A crumb vacuum's filter cloth must come out for cleaning, and the incoming jet must not strike it head-on. One piece should do both jobs. Datum: the underside of the filter housing's flange, z = 0, on the inlet's axis.

- Socket in the housing: radius 36.1, flats at y = ±31.6, open downward, wall ending at z = −2.
- Cloth: 0.5 mm nonwoven against a seat at z = 1.4, 1.2 mm wide.
- Four slots through the socket's wall, between |y| = 23 and 28, from z = 0 down to −1.1.
- Inlet: a 15 mm chimney whose rim is at z = −4.8; crumbs up to 4 mm must get past.
- Below the socket: the dust tray, whose ribs rise to z = −6.8. It is taken off before the cloth is changed.
- Cover as little of the cloth as possible.
- It goes in by a push and comes out with a fingertip, without tools, many times.
- Dry dust, room temperature.
- 30,000 a year.

Snap beads that work many times suit moulded ABS, and injection moulding gives ring, spokes and deflector in one shot.

The ring is 36.0 mm in outer radius, 1.7 mm wide and 2.4 mm high. Its top stands at z = 1.0, so the 0.5 mm cloth is squeezed into 0.4 mm.

A blind 20 mm disc covers the 15 mm chimney and turns the jet outward. At 1.2 mm thick it leaves 4.6 mm above the rim for a 4 mm crumb. Four 2.4 mm spokes carry it and hide little cloth.

Four beads, 0.5 mm proud, sit midway between the spokes, where the ring gives most. Each must move in 0.4 mm. Taking the 55 mm span as a beam fixed at both ends, the strain is 12 × 0.4 × 1.7 / 55² = 0.3 %. A 30° flank leads each bead in, and a flat ledge holds it until the ring is drawn inward.

A plain ring would give a fingertip nothing to hook: its outer face is 0.1 mm from the socket's wall and its underside lies 0.6 mm up inside it. So a lug hangs under each bead, 6 mm wide and 1.2 mm thick, flush with the ring's inner face and reaching down to z = −5. That leaves 3 mm below the wall for the finger and 1.8 mm over the tray's ribs, and hides no more of the cloth.

The part in CadQuery (millimetres):

```python
"""Filter ring. Snaps into the filter housing and pinches the cloth's edge; z = 0 is its top."""

from math import radians, tan
import cadquery as cq

BODY_R = 40
THIN = 1.2
LEAD_IN = 0.3
MOUTH_R = 37.5
MOUTH_FLAT = 33
INLET_D = 15
PLUG_T = 1.4
SEAT_Z = 1.4
CLOTH_T, CLOTH_PINCH, CLOTH_INSET = 0.5, 0.1, PLUG_T + 0.1
FILTER_RING_H, FILTER_RING_W, SPOKE_W = 2.4, 1.8, 2.4
FILTER_RING_Z = SEAT_Z - CLOTH_T + CLOTH_PINCH  # its top
BAFFLE_D = INLET_D + 5  # its underside is 4.6 over the chimney's rim, so a 4 mm crumb passes
BEAD_H, BEAD_ARC = 0.5, 8  # four barbed beads of the ring snap into slots of the socket's wall
BEAD_SLOT_H = 1.1
BEAD_Z = -BEAD_SLOT_H - FILTER_RING_Z  # their ledge, from the ring's top
PULL_ARC, PULL_Z = 10, -5 - FILTER_RING_Z  # the lugs under the beads, and their foot from the ring's top, 3 below the socket's wall


def flatted(r, flat, h):
    return (
        cq.Workplane("XY")
        .circle(r)
        .extrude(h)
        .intersect(cq.Workplane("XY").rect(3 * BODY_R, 2 * flat).extrude(h))
    )


def mouth(out, h):
    """A circle of radius MOUTH_R with flats at y = +-MOUTH_FLAT, grown by out."""
    return flatted(MOUTH_R + out, MOUTH_FLAT + out, h)


def sector(points, middle, arc):
    """An outline in x and z, revolved about Z through arc degrees, centred on the angle middle."""
    return (
        cq.Workplane("XZ")
        .polyline(points)
        .close()
        .revolve(arc, (0, 0), (0, 1))
        .rotate((0, 0, 0), (0, 0, 1), middle - arc / 2)
    )


r, land = MOUTH_R - CLOTH_INSET, 0.2
ring = (
    mouth(-CLOTH_INSET, -FILTER_RING_H)
    .faces(">Z")
    .edges()
    .chamfer(LEAD_IN)
    .cut(mouth(-PLUG_T - FILTER_RING_W, -FILTER_RING_H))
)

# a blind disc over the chimney turns the jet outward, so that crumbs drop round it
baffle = (
    cq.Workplane("XY")
    .circle(BAFFLE_D / 2)
    .extrude(-THIN)
    .union(cq.Workplane("XY").rect(2 * r - FILTER_RING_W, SPOKE_W).extrude(-THIN))
    .union(cq.Workplane("XY").rect(SPOKE_W, 2 * (MOUTH_FLAT - CLOTH_INSET) - FILTER_RING_W).extrude(-THIN))
)
ring = ring.union(baffle)

top = land + BEAD_H / tan(radians(30))
bead = [(-0.5, top), (0, top), (BEAD_H, land), (BEAD_H, 0), (-0.5, 0)]
inner = MOUTH_R - PLUG_T - FILTER_RING_W
lug = [(inner, -FILTER_RING_H), (inner + THIN, -FILTER_RING_H), (inner + THIN, PULL_Z), (inner, PULL_Z)]
for middle in (45, 135, 225, 315):  # between the spokes, where the ring gives
    ring = ring.union(sector([(r + x, BEAD_Z + z) for x, z in bead], middle, BEAD_ARC))
    ring = ring.union(sector(lug, middle, PULL_ARC))  # a fingertip draws the bead in by it

result = ring
```
